Two of these sleeves in a robot's wrist each carry a 12 mm cross shaft in two ball bearings of 12 × 28 × 8. The datum is the joint face that the sleeve is screwed to, which has a 38 mm bore, 12 mm deep or more, and four M4 threads on a 47 mm circle. One shaft bearing lies from 8 mm below the face up to it, the other from 24 to 32 mm above. One of the two sleeves is also the pivot of the tilting wrist: a 60 × 78 × 10 bearing at 18 to 28 mm and a lip seal for 60 mm at 8 to 16 mm run on it, and an O-ring under it lies between 53.5 and 57.5 mm diameter. The other sleeve sits in a well of 60.5 mm, which widens to 65 mm from 27.5 mm above the face. The pivot bearing brings 1.7 kN of steady radial load, doubled in hard moves. Sealed and greased; 600 a year.

One sleeve serves both places, so it takes the form that the pivot needs. It is turned from C45, which is hard enough for a seal at this slow joint, and its inner and outer seats must run true to one another.

A pilot of 38 mm, 8 mm long, centres it. The body is 60 mm across, ground 0.015 mm over for the pivot bearing, and covers the O-ring. A 64 mm rim at the outer end, from 28 to 32 mm, stops that bearing. Inside, both 28 mm seats are open to the ends, with a 24 mm land between them as their shoulder.

The M4 screws must go in from outside, between the two bearings' diameters. Their heads sink to 12 mm above the joint face in 8 mm counterbores, which leave 2.5 mm of wall to the outside and 5.5 mm to the shaft bearing.

The lip seal already sits in the tilting housing when the sleeve is pushed through it from outside, against the lip. A plain 0.5 mm chamfer, to 59 mm, can catch and cut the lip, so the lowest 5 mm of the body taper to 58 mm at the joint face, and end 3 mm short of the seal. The taper is polished, with no sharp edge where it meets the 60 mm, and its foot is rounded by 0.1 mm at most, so that the face still reaches 0.15 mm past the O-ring's room. DIN 3760 asks for 56 mm on a 60 mm shaft, which would lay that room bare by 0.75 mm all round. The seal is therefore to be of a make whose lip measures at least 58.5 mm at rest, which the foot enters with 0.25 mm to spare all round, and its lip is greased first.

CAD program (build123d, mm):

```python
"""Bearing sleeve, its axis along z: the joint face lies at z = 40, and the outer end at z = 72."""

import math
from typing import NamedTuple
from build123d import *

def up(z, x=0, y=0):
    return Plane((x, y, z), (1, 0, 0), (0, 0, 1)).location


def polar(radius, *angles):
    return tuple((radius * math.cos(math.radians(a)), radius * math.sin(math.radians(a))) for a in angles)


def circle(count, radius, start=0):
    return polar(radius, *(start + 360 * k / count for k in range(count)))


PITCH = {3: 0.5, 4: 0.7, 5: 0.8, 6: 1, 8: 1.25, 10: 1.5, 12: 1.75, 14: 2, 16: 2}
CLEAR = {3: 3.4, 4: 4.5, 5: 5.5, 6: 6.6, 8: 9, 10: 11, 12: 13.5, 14: 15.5, 16: 17.5}
SINK = {3: 6.5, 4: 8, 5: 9.5, 6: 11, 8: 14.5, 10: 17.5, 12: 20, 14: 22.5, 16: 26}


class Bolts(NamedTuple):
    """Screws or dowels across a joint face, whose z points to their heads. grip: how much of their length lies above that face."""

    face: Location
    points: tuple
    size: int
    length: float
    grip: float

    @property
    def thread(self):
        return math.ceil(self.length - self.grip + 2 * PITCH[self.size])

    @property
    def drilled(self):
        return math.ceil(self.thread + 2 * PITCH[self.size])

    def within(self, frame):
        return self._replace(face=frame.inverse() * self.face)

    def places(self, z=0):
        return [self.face * Pos(x, y, z) for x, y in self.points]

    def heads(self, *frames):
        return [frame * place for frame in frames for place in self.places(self.grip)]

    def single(self, k):
        """One of them alone, as seen from the first."""
        (x, y), (u, v) = self.points[0], self.points[k]
        return self._replace(face=self.face * Pos(x, y), points=((u - x, v - y),))


class Turned(NamedTuple):
    """Outer and inner contour as (radius, z), both rising, and grooves as (floor diameter, from, to)."""

    outside: tuple
    inside: tuple
    grooves: tuple = ()


def stepped(z, *steps):
    """A contour from z through steps of (diameter, up to z)."""
    starts = (z, *(to for _, to in steps))
    return tuple(p for (d, to), start in zip(steps, starts) for p in ((d / 2, start), (d / 2, to)))


def contour(outside, inside=None, grooves=(), edge=0.5):
    """A turned section with its outer corners and bore mouths chamfered."""
    inside = inside or ((0, outside[0][1]), (0, outside[-1][1]))
    loop, sides = [Vector(p) for p in (*outside, *inside[::-1])], ([], [])
    for k, p in enumerate(loop):
        a, b = loop[k - 1] - p, loop[(k + 1) % len(loop)] - p
        size = min(edge, 0.4 * a.length, 0.4 * b.length)
        sharp = p.X > 0 and b.normalized().cross(a.normalized()).Z > 0.99
        sides[k >= len(outside)].extend((q.X, q.Y) for q in ((p + a.normalized() * size, p + b.normalized() * size) if sharp else (p,)))
    return Turned(tuple(sides[0]), tuple(sides[1][::-1]), grooves)


FLOOR = Location()
FIT = 0.04
PRESS = 0.015  # interference of bearing rings that are pressed in, k5 and N7
BEARINGS = {"6000": (10, 26, 8), "6001": (12, 28, 8), "6007": (35, 62, 14), "6206": (30, 62, 16), "6801": (12, 21, 5), "6802": (15, 24, 5), "6806": (30, 42, 7), "6812": (60, 78, 10), "6901": (12, 24, 6)}
HEAD_HALF = 40
CHEEK_OUT = 72
SLEEVE_PILOT = 38
SUPPORT = BEARINGS["6812"]
SLEEVE_FOOT = (58, 5)  # the body's taper, which leads the lip seal on: diameter at the joint face, where it must cover the O-ring's groove of 57.5, and length
BEARING_SLEEVE = contour(
    (*stepped(32, (SLEEVE_PILOT - FIT, HEAD_HALF)), (SLEEVE_FOOT[0] / 2, HEAD_HALF), *stepped(HEAD_HALF + SLEEVE_FOOT[1], (SUPPORT[0] + PRESS, 68), (64, CHEEK_OUT))),
    stepped(32, (28, 40), (24, 64), (28, CHEEK_OUT)),
)
SLEEVE_SCREWS = Bolts(up(HEAD_HALF), circle(4, 23.5, 45), 4, 20, 12)


def revolved(face, points):
    """A solid of revolution about the face's z through (radius, z); a third number rounds that corner."""
    with BuildPart() as solid:
        with BuildSketch(Plane.XZ) as section:
            with BuildLine():
                Polyline(*[p[:2] for p in points], close=True)
            make_face()
            for p in points:
                if len(p) > 2:
                    fillet(section.vertices().sort_by_distance((p[0], p[1], 0))[0], p[2])
        revolve(axis=Axis.Z)
    return solid.part.moved(face)


def cut(*tools):
    add(list(tools), mode=Mode.SUBTRACT)


def turn(shape):
    """Starts a piece from its turned section."""
    add(revolved(FLOOR, (*shape.outside, *shape.inside[::-1])))
    for d, start, end in shape.grooves:
        cut(revolved(FLOOR, stepped(start, (d, end)) + stepped(start, (d + 8, end))[::-1]))


def cleared(bolts, sunk=0):
    """Clearance holes, counterbored to sunk above the heads' seat."""
    steps = stepped(-8, (CLEAR[bolts.size], bolts.grip), (SINK[bolts.size], bolts.grip + sunk)) if sunk else stepped(-8, (CLEAR[bolts.size], bolts.grip + 0.5))
    hole = revolved(FLOOR, ((0, -8), *steps, (0, steps[-1][1])))
    cut(*(hole.moved(place) for place in bolts.places()))


with BuildPart() as sleeve:
    turn(BEARING_SLEEVE)
    cleared(SLEEVE_SCREWS, sunk=CHEEK_OUT - HEAD_HALF)

result = sleeve.part
```
